- Shields the lower rear corner of a driverless truck's flank, where the bodywork ends at a scanner slot.
- Datum: the foot of a 6 mm cover plate on the flank, at its rear edge; x aft, z up.
- The cover's rear edge leans back from (0, 0) to (193, 504). Behind that edge the side panel lies 6 mm deeper.
- Panel and frame end at x = 95, up to z = 165; the slot begins there. The bumper starts at x = 100.
- Behind the 3 mm panel the frame is 12 thick, with M8 threads at (70, 35) and (70, 275).
- A scanner looks along the flank: nothing may stand more than 40 off the side panel.
- Worst case: the tail swings into a rack with 8.3 kN.
- A damaged one is replaced on site with hand tools.
- The skirt is wetted by floor washing.
- 80 a year.

No thin guard will survive the full swing. Between fixings 240 apart, 8.3 kN makes 500 N m, and a strip 56 wide and 8 thick has under 600 mm³. It yields, then rests on the panel behind. So I treat it as a wearing part: it takes daily scrapes, bends in a real collision, and comes off with two M8 screws.

It is laser-cut S235, 305 high. Its rear edge lies at x = 98, which covers the cut ends of panel and frame by 3 mm and stops short of the bumper. The foot widens to 100, where kerbs and pallets strike; above that it narrows to 56.

The upper screw, at z = 275, passes through the cover plate. The lower one, at z = 35, lies behind the cover's edge and needs a 6 mm spacer there. The plate stands 14 off the side panel, within the 40. M8 button heads, 4.4 high, would make that 18.4 and take the scrapes first, and a worn socket no longer holds its key. So both holes are countersunk on the outer face, 90° and 18 wide, for countersunk M8 screws, whose heads lie flush. The countersinks are 4.5 deep and leave 3.5 of the plate behind them. Left and right posts are cut alike and countersunk on opposite faces; the model below is the left one. Corners are rounded to 5, and it is powder coated.

The model, in build123d:

```python
"""Left bumper post, sketched with the brief's x and z as x and y; the brief's datum lies at (1440, 40)."""

from build123d import *

CLEARANCE = 40
POST_OUTLINE = [(1438, CLEARANCE), (1538, CLEARANCE), (1538, 345), (1482, 345), (1482, 148)]
POST_T = 8
POST_SCREWS = [(1510, 75), (1510, 315)]
SINK_D = 18  # 90 degrees, for countersunk M8 screws
CLEAR = {3: 3.4, 4: 4.5, 5: 5.5, 6: 6.6, 8: 9, 10: 11, 12: 13.5, 14: 15.5, 16: 17.5, 20: 22}
CUT = Mode.SUBTRACT


def holes(d, points):
    with Locations(*points):
        Circle(d / 2, mode=CUT)


with BuildPart() as post:
    with BuildSketch() as outline:
        Polygon(*POST_OUTLINE, align=None)
        fillet(outline.vertices(), 5)
        holes(CLEAR[8], POST_SCREWS)
    extrude(amount=POST_T)
    with Locations(*[(x, y, POST_T) for x, y in POST_SCREWS]):  # on the outer face, which on the right post is z = 0
        Cone(0, SINK_D / 2, SINK_D / 2, align=(Align.CENTER, Align.CENTER, Align.MAX), mode=CUT)

result = post.part
```
